On top of a crystal carousel's wheel, 77 mm across, a plate keeps six ceramic insulators in their recesses while the wheel turns in vacuum (1e-7 mbar, bakeout 130 °C). Measured from the wheel's axis and top face, the insulators stand at 26 mm radius every 60°, with 12 mm necks and 19.5 mm flanges 1.5 mm thick in recesses 1.7 mm deep and 19.9 mm wide; six M3 threads lie at 31 mm, midway between them, and a 3 mm pin rises at 25 mm in line with one thread. A 23 mm hub passes through the middle and holds a 2.5 mm cross pin, centred 2.3 mm above the wheel, which the plate must keep from sliding out; a contact below each insulator pushes it up with a few newtons, and 200 plates are needed a year.

Everything this plate does can be done by flat sheet with plain holes, so it is laser cut from 2.66 mm 304 and electropolished for vacuum. It lies on the wheel itself. The flanges keep 0.2 mm of height to spare, and the brittle ceramic is trapped but never clamped.

The 12.8 mm holes clear the necks by 0.4 mm a side, while the recess lets an insulator shift only 0.2 mm, so with the plate centred its edge does not touch the neck. About 3.3 mm of each flange stays covered.

The thickness also secures the cross pin. The pin's lower edge is 1.05 mm above the wheel, so a 1 mm sheet would pass beneath it; 2.66 mm reaches past its centre. The middle hole is 23.4 mm, 0.2 mm clear of the hub all round.

Seven 3.4 mm holes take the six screws and the 3 mm pin. The outline is 74 mm across, inside the wheel's rim, with six scallops 1.8 mm deep.

The part in CadQuery (millimetres):

```python
"""Plate."""

import cadquery as cq

CLEAR = {2: 2.4, 3: 3.4}
PLATE_T = 2.66  # sheet thickness
STATIONS = 6
STATION_R = 26
PLATE_D, SCALLOP_R, SCALLOP_DEPTH, PLATE_SCREW_R = 74, 9, 1.8, 31
HUB_D = 23
RETAINER_D = 12
RETAINER_PLAY = 0.4
HOME_R = 25
HOME_ANGLE = 90

scallops = (
    cq.Workplane("XY")
    .polarArray(PLATE_D / 2 + SCALLOP_R - SCALLOP_DEPTH, 180 / STATIONS, 360, STATIONS)
    .circle(SCALLOP_R)
    .extrude(PLATE_T)
)

plate = (
    cq.Workplane("XY")
    .circle(PLATE_D / 2)
    .extrude(PLATE_T)
    .cut(scallops)
    .faces(">Z")
    .workplane(origin=(0, 0, PLATE_T))
    .hole(HUB_D + 0.4)
    .polarArray(STATION_R, 0, 360, STATIONS)
    .hole(RETAINER_D + 2 * RETAINER_PLAY)
    .polarArray(PLATE_SCREW_R, 180 / STATIONS, 360, STATIONS)
    .hole(CLEAR[3])
    .polarArray(HOME_R, HOME_ANGLE, 360, 1)
    .hole(CLEAR[3])
)

result = plate
```
